- This part anchors the lower end of a screw jack that lifts a robot's arm. It stands in the hull, in the corner between floor and bulkhead.
- Datum: the corner itself, with x to the rear and z up.
- Jack eye: x = 26.8, z = 73. The jack's fork has a gap of 6.8 mm, a rounded end of 14 mm radius and a 12.94 mm pin. Its slot is open for 24 mm from the pin toward the jack.
- The jack leaves rearward, 44 to 50 degrees above level, and swings through that range.
- Load: 3,000 N along the jack, where its clutch slips, mostly pushing.
- Bulkhead: 6.35 mm aluminium 5052, yield 195 MPa, 48 mm wide here between an opening and its edge. An M8 bolt goes through it at z = 92, 12 mm from the lug's middle toward that edge. Floor: 3 mm of the same. The deck's underside is at z = 257.
- Two in each robot, whose eyes must line up: 60 a year.

The fork's gap sets the thickness: 6.35 mm plate leaves 0.45 mm of play. The pin then bears with 3,000 / (13 × 6.35) = 36 MPa. I laser-cut the lug from 5052, which welds to the hull, and ream the 13 mm eye. Both lugs are welded in on one bar through their eyes, which lines them up.

The shape follows the push on the bulkhead. About 400 N of it must be held at the deck, which bends the wall with some 66 N m just above the eye. The wall alone, with 40 mm left beside the bolt's hole, would see 245 MPa, over its yield. So the lug runs on up the wall as a rib, 19 mm deep above the eye and tapering to 7 mm at the top, 5 mm below the deck.

The foot runs 64 mm along the floor. The 16 mm radius round the eye stays inside the fork's 24 mm slot.

The part in FreeCAD (millimetres):

```python
"""Anchor lug. Here x points forward and z up, and the corner between floor and bulkhead lies at x = 159.8, z = 108."""

import FreeCAD as App
import Part
from FreeCAD import Vector
from math import acos, atan2, cos, hypot, pi, sin

T_SHEET = 3.04
T_WEB = 6.35
T_DECK = 7.94
FLOOR_Z = 105
DECK_Z = 373
INSIDE_Z = FLOOR_Z + T_SHEET
WALL_TOP = DECK_Z - T_DECK
FRONT_BULKHEAD_X = 163
EYE_D = 13
EYE_R = 14
ANCHOR_X, ANCHOR_Z, ANCHOR_RIB = 133, 181, (141, 212)


def lug_outline(eye, radius, first, last, between=()):
    """A face of a lug: from first on a tangent to the round end, clockwise round it, and on a tangent to last."""
    def touch(point, way):
        return atan2(point[1] - eye[1], point[0] - eye[0]) + way * acos(radius / hypot(point[0] - eye[0], point[1] - eye[1]))

    def on_round(heading):
        return Vector(eye[0] + radius * cos(heading), 0, eye[1] + radius * sin(heading))

    start, end = touch(first, -1), touch(last, 1)
    middle = start - (start - end) % (2 * pi) / 2
    corners = [Vector(x, 0, z) for x, z in (last, *between, first)]
    sides = Part.makePolygon([on_round(end), *corners, on_round(start)])
    arc = Part.Arc(on_round(start), on_round(middle), on_round(end)).toShape()
    return Part.Face(Part.Wire(sides.Edges + [arc]))


def make_anchor_lug():
    """It runs up the bulkhead as a rib, which takes the jack's moment to the deck."""
    wall, top = FRONT_BULKHEAD_X - T_WEB / 2, WALL_TOP - 5
    outline = lug_outline((ANCHOR_X, ANCHOR_Z), EYE_R + 2, (96, 160), ANCHOR_RIB, [(ANCHOR_RIB[0], 250), (wall - 7, top), (wall, top), (wall, INSIDE_Z), (96, INSIDE_Z)])
    lug = outline.translated(Vector(0, -T_WEB / 2, 0)).extrude(Vector(0, T_WEB, 0))
    hole = Part.makeCylinder(EYE_D / 2, 2 * T_WEB, Vector(ANCHOR_X, -T_WEB, ANCHOR_Z), Vector(0, 1, 0))
    return lug.cut(hole)


result = make_anchor_lug()
Part.show(result)
```
